A robot arm keeps its position overnight with two AA-size lithium cells. They sit behind a window in the rear panel of its base, and this lid closes the window and carries the cells. All positions are from the window's centre.

- Window: 62 × 40 mm, with four M3 threads in the panel on 74 × 46 mm.
- A 1 mm compressed rubber gasket lies between lid and panel.
- The cell holder, 56 × 38 mm, lies against the lid's inner face. Its two M3 threads are at 18 mm left and right of centre. With cells it weighs 50 g.
- With the lid off, the cells must come out with it, open to the hand.
- Neighbouring screws and fittings leave 92 × 64 mm.
- Dust and oil mist outside; opened every few years.
- 300 a year.

The lid has to press a gasket evenly and carry 50 g, so a flat plate is enough. I cut it by laser from 2 mm 5052 sheet and paint it. It needs no bend and no thread, because the panel and the holder have the threads.

At 84 × 56 mm it overlaps the window by 11 mm at the ends and 8 mm along the sides. That gives the gasket a full band and puts the screws outside the opening. Each corner hole is 5 mm from the edges, which leaves 3.3 mm of metal beside a 3.4 mm hole.

Two more 3.4 mm holes, 36 mm apart, take the holder's screws from outside. The holder is smaller than the window, so lid and cells come away as one piece once the four corner screws are out. The corners have a 4 mm radius.

CAD program (FreeCAD, mm):

```python
"""Battery lid."""

import FreeCAD as App
import Part
from FreeCAD import Vector

CLEAR = {3: 3.4, 4: 4.5, 5: 5.5, 6: 6.6, 8: 9, 10: 11}
LID = (84, 56)
LID_SHEET = 2
LID_BOLTS = (74, 46)


def corners(width, height):
    return [(u * width / 2, v * height / 2) for u in (-1, 1) for v in (-1, 1)]


HOLDER_BOLTS = ((-18, 0), (18, 0))

lid = Part.makeBox(*LID, LID_SHEET, Vector(-LID[0] / 2, -LID[1] / 2, 0))
lid = lid.makeFillet(4, [e for e in lid.Edges if e.BoundBox.ZLength > LID_SHEET / 2])
holes = [
    Part.makeCylinder(CLEAR[3] / 2, LID_SHEET + 2, Vector(x, y, -1))
    for x, y in (*corners(*LID_BOLTS), *HOLDER_BOLTS)
]
lid = lid.cut(holes)

result = lid
Part.show(result)
```
